- One shaft carries a pump's motor rotor and, far below in the coolant, its impeller.
- Datum: underside of the lower bearing, on the axis; up is positive.
- Lower bearing 15 x 35 x 11 mm, from 0 to 11, fitted from below. It takes downward thrust.
- Rotor core: 16 mm bore, from 42.5 to 77.5.
- Upper bearing 10 x 30 x 9 mm, from 96.5 to 105.5.
- Impeller hub: 10 mm bore with a flat 4 mm from the axis, from −153.7 to −137.45; a 0.25 mm shim lies above it, and a washer and M5 screw clamp it from below.
- A fixed neck of 15 mm bore surrounds the shaft from −20.5 to −10.5. A rubber slinger of 12.4 mm bore grips it from −26 to −23.
- 3,400 rpm at full load, up to 3,600 rpm unloaded; 1.7 N·m; at the impeller 100 N down and 20 N sideways.
- Coolant and chips below the neck; 12,000 a year.

Coolant below and ground bearing seats above suit stainless steel 420, turned from bar. The length is 258.7 mm.

The steps fall away both ways from a 20 mm collar, which stops the lower bearing on one side and the rotor core on the other. Parts therefore press on from the two ends. The core's seat is 16.025 mm, a press fit. A 14.5 mm step stops the upper bearing.

Below the bearing the shaft is 13 mm. It clears the neck by 1 mm and lets the 15 mm bearing slide up. The side force acts 144 mm below the step to the bearing seat: 20 × 144 = 2,880 N·mm, or 13 MPa.

The impeller's seat is 9.96 mm with a flat for torque. It stops 0.5 mm short of the hub's end, so the washer clamps the hub against the shoulder. A 3 mm cross hole takes a bar to hold the shaft while the screw is turned.

The part in build123d (millimetres):

```python
"""Shaft; z = 0 is its impeller end, 153.2 mm below the underside of the lower bearing."""

from build123d import *

SEAT_H = 38.5
FOOT_Z = -137.5
COVER_T = 6
VANE_GAP = 0.8
FLAT_X = 4
HUB_PROUD = 0.5  # the hub ends below the shaft, so that the washer clamps it
POCKET_Z = 85
STACK_H = 35
STACK_Z = 21
LOWER_BEARING = (15, 35, 11)  # 6202: bore, outside, width; the smallest that slides over the shaft
UPPER_BEARING = (10, 30, 9)  # 6200
BEARING_Z = 17
WAVE_GAP = 1
SHAFT_D, TOMMY_D, TOMMY_Z = 13, 3, 70  # a bar through the cross hole holds the shaft while the impeller screw is turned
COLLAR_D, SHOULDER_D = 20, 14.5  # abutments of the 6202 and the 6200
ROTOR_SEAT_D, IMPELLER_SEAT_D, IMPELLER_SEAT_L, END_TAP = 16, 10, 16, (7.9, 9.2)
ROTOR_FIT = 0.025
BEARING_FIT = 0.004
SLIP_FIT = 0.04
BUTTON_H = 2.75
BODY_Z = BUTTON_H + COVER_T - FOOT_Z
MOTOR_Z = BODY_Z + SEAT_H
SHAFT_Z = BODY_Z + FOOT_Z + VANE_GAP + HUB_PROUD
LOWER_Z = BODY_Z + BEARING_Z
UPPER_Z = MOTOR_Z + POCKET_Z - WAVE_GAP - UPPER_BEARING[2]
SHAFT_STEPS = (  # diameter, and how far it reaches from the impeller end
    (IMPELLER_SEAT_D - SLIP_FIT, IMPELLER_SEAT_L),
    (SHAFT_D, LOWER_Z - 2 - SHAFT_Z),
    (LOWER_BEARING[0] + BEARING_FIT, LOWER_Z + LOWER_BEARING[2] - SHAFT_Z),
    (COLLAR_D, MOTOR_Z + STACK_Z - SHAFT_Z),
    (ROTOR_SEAT_D + ROTOR_FIT, MOTOR_Z + STACK_Z + STACK_H - SHAFT_Z),
    (SHOULDER_D, UPPER_Z - SHAFT_Z),
    (UPPER_BEARING[0] + BEARING_FIT, UPPER_Z + UPPER_BEARING[2] - SHAFT_Z))


def turned(points, round_at=(), radius=1):
    """A solid of revolution about z from (r, z) corners; those numbered in round_at are rounded."""
    with BuildPart() as part:
        with BuildSketch(Plane.XZ) as section:
            Polygon(*points, align=None)
            if round_at:
                fillet([section.vertices().sort_by_distance(points[k])[0] for k in round_at], radius)
        revolve()
    return part.part


def tapped(d, core, depth, drilled, taper=0):
    """A threaded hole down from z = 0, whose tap drill goes on and ends in its point."""
    return turned([(0, 0), (0, -drilled - 0.3 * core), (core / 2, -drilled), (core / 2, -depth), ((d - taper * depth) / 2, -depth), (d / 2, 0)])


def shaft_profile():
    """(r, z) from the impeller end; each step that a part is pushed on has a chamfer."""
    points, start, middle = [], 0, [d for d, _ in SHAFT_STEPS].index(COLLAR_D)
    for k, (d, end) in enumerate(SHAFT_STEPS):
        points += [(d / 2 - 0.4, start), (d / 2, start + 0.4)] if k <= middle else [(d / 2, start)]
        points += [(d / 2, end - 0.4), (d / 2 - 0.4, end)] if k >= middle else [(d / 2, end)]
        start = end
    return points


with BuildPart() as part:
    add(turned([(0, 0), *shaft_profile(), (0, SHAFT_STEPS[-1][1])]))
    with Locations(Rot(X=180)):
        add(tapped(5, 4.2, *END_TAP), mode=Mode.SUBTRACT)
    with Locations((FLAT_X - SLIP_FIT, 0)):
        Box(SHAFT_D, SHAFT_D, IMPELLER_SEAT_L, align=(Align.MIN, Align.CENTER, Align.MIN), mode=Mode.SUBTRACT)
    with Locations((0, 0, TOMMY_Z)):
        Cylinder(TOMMY_D / 2, 2 * SHAFT_D, rotation=(0, 90, 0), mode=Mode.SUBTRACT)

result = part.part
```
